At each end of a toy's AA battery bay a contact carries up to 1.5 A from the cell to a soldered lead; one part should serve both ends, so 200,000 are needed a year. Take the cell's axis on the bay's end wall as datum: the bay is 15 mm wide, and guides 3 mm wide at both sides stand 1 mm in front of the wall and end 2.25 mm from it, so that a pip at least 1 mm high must make contact and the flat end of a reversed cell must not. At the other end it locates a spring, soldered to it, of 5.8 mm outside and 4.6 mm inside diameter that pushes with 12.5 N. The lead joins it behind the wall, through a 3.8 mm wide notch about 5 mm below the axis. The sizes of the bay and guides hold at the bay's roof, 7.15 mm above the axis; 0.6° of draft on every face widens the bay and the gap behind the guides towards the foot, where bay and notch are open and the contact goes in.

The contact face must lie between 1.25 mm from the wall, where the shortest pip ends, and 2.25 mm, where a reversed cell stops. A 1.3 mm dimple in 0.4 mm sheet puts it at 1.7 mm. The dimple's foot is 4.6 mm across, so it also centres the spring, and one part does both ends.

At this number it is stamped in a progressive die. Brass forms and solders well, and nickel plating keeps the contact face clean.

The plate slides in behind the guides. Two small pips, 0.8 mm high, make it 1.2 mm thick and wedge it there: at their height, 5.15 mm below the roof, the draft has opened the 1 mm gap to 1 + 2 x 5.15 x tan 0.6° = 1.11 mm, which leaves a squeeze of 0.09 mm. Pips of 0.7 mm would make it only 1.1 mm thick, and it could rattle. A barb on each edge, 7.8 mm from the middle, bites into the side wall and keeps it in. A 3 mm tag bends back through the notch, with a 1.2 mm hole for the lead.

CAD program (FreeCAD, mm):

```python
"""Battery contact. Its dimple meets the cell's cap at one end of the bay, and seats the spring at the other.
The origin is the cell's axis on the bay's end wall; z points into the bay, x down."""

import math

import FreeCAD as App
import Part
from FreeCAD import Vector

CONTACT_T, CONTACT_BEND_R, CONTACT_CORNER = 0.4, 0.4, 0.3
CONTACT_HALF, CONTACT_TOP, CONTACT_FOOT = 7.3, -5.5, 4
BARB_X, BARB_HALF = -2, 7.8  # each barb bites 0.25 into the bay's wall
CONTACT_SIDE = ((CONTACT_TOP, CONTACT_HALF - 0.8), (CONTACT_TOP + 0.8, CONTACT_HALF), (BARB_X - 1.6, CONTACT_HALF), (BARB_X - 0.3, BARB_HALF),
                (BARB_X + 0.3, BARB_HALF), (BARB_X + 0.6, CONTACT_HALF), (CONTACT_FOOT, CONTACT_HALF))
DIMPLE_D, DIMPLE_H = 2, 1.3  # 0.55 behind the guides: any pip reaches it, a reversed cell does not
PIP_D, PIP_H, PIP_Y = 1, 0.8, 5.3  # 1.2 over the pips, in a gap that the draft opens to 1.11 at their height
CONTACT_TAG_X, CONTACT_TAG_W, CONTACT_TAG_L, CONTACT_TAG_HOLE = 4.8, 3, 4, 1.2

bend_x = CONTACT_TAG_X - CONTACT_BEND_R
side = CONTACT_SIDE + ((CONTACT_FOOT, CONTACT_TAG_W / 2), (bend_x, CONTACT_TAG_W / 2))
points = [Vector(x, -y, 0) for x, y in side] + [Vector(x, y, 0) for x, y in side[::-1]]
contact = Part.Face(Part.makePolygon(points + points[:1])).extrude(Vector(0, 0, CONTACT_T))
corners = [e for e in contact.Edges
           if abs(e.CenterOfMass.x - CONTACT_FOOT) < 0.01 and e.Length < CONTACT_T + 0.01]
contact = contact.makeFillet(CONTACT_CORNER, corners)

# The dimple, and two pips that wedge the plate behind the guides
for x, y, d, h in ((0, 0, DIMPLE_D, DIMPLE_H), (BARB_X, -PIP_Y, PIP_D, PIP_H), (BARB_X, PIP_Y, PIP_D, PIP_H)):
    contact = contact.fuse(Part.makeCone(d / 2 + h, d / 2, h, Vector(x, y, CONTACT_T)))
    contact = contact.cut(Part.makeCone(d / 2 + h, d / 2, h, Vector(x, y, 0)))

# Solder tag, bent out through the notch in the bay's end; its lead is soldered on before the contact goes in
bend_centre = Vector(bend_x, -CONTACT_TAG_W / 2, -CONTACT_BEND_R)
outer, inner = [
    [bend_centre + Vector(r * math.cos(a), 0, r * math.sin(a)) for a in (math.pi / 2, math.pi / 4, 0)]
    for r in (CONTACT_BEND_R + CONTACT_T, CONTACT_BEND_R)
]
tag_end = Vector(0, 0, CONTACT_BEND_R - CONTACT_TAG_L)
profile = Part.Wire([
    Part.Arc(*outer).toShape(),
    Part.makeLine(outer[2], outer[2] + tag_end),
    Part.makeLine(outer[2] + tag_end, inner[2] + tag_end),
    Part.makeLine(inner[2] + tag_end, inner[2]),
    Part.Arc(*inner).toShape(),
    Part.makeLine(inner[0], outer[0]),
])
contact = contact.fuse(Part.Face(profile).extrude(Vector(0, CONTACT_TAG_W, 0)))
contact = contact.cut(Part.makeCylinder(
    CONTACT_TAG_HOLE / 2, 4 * CONTACT_T,
    Vector(CONTACT_TAG_X - 2 * CONTACT_T, 0, CONTACT_TAG_W / 2 - CONTACT_TAG_L), Vector(1, 0, 0)))

result = contact.removeSplitter()
Part.show(result)
```
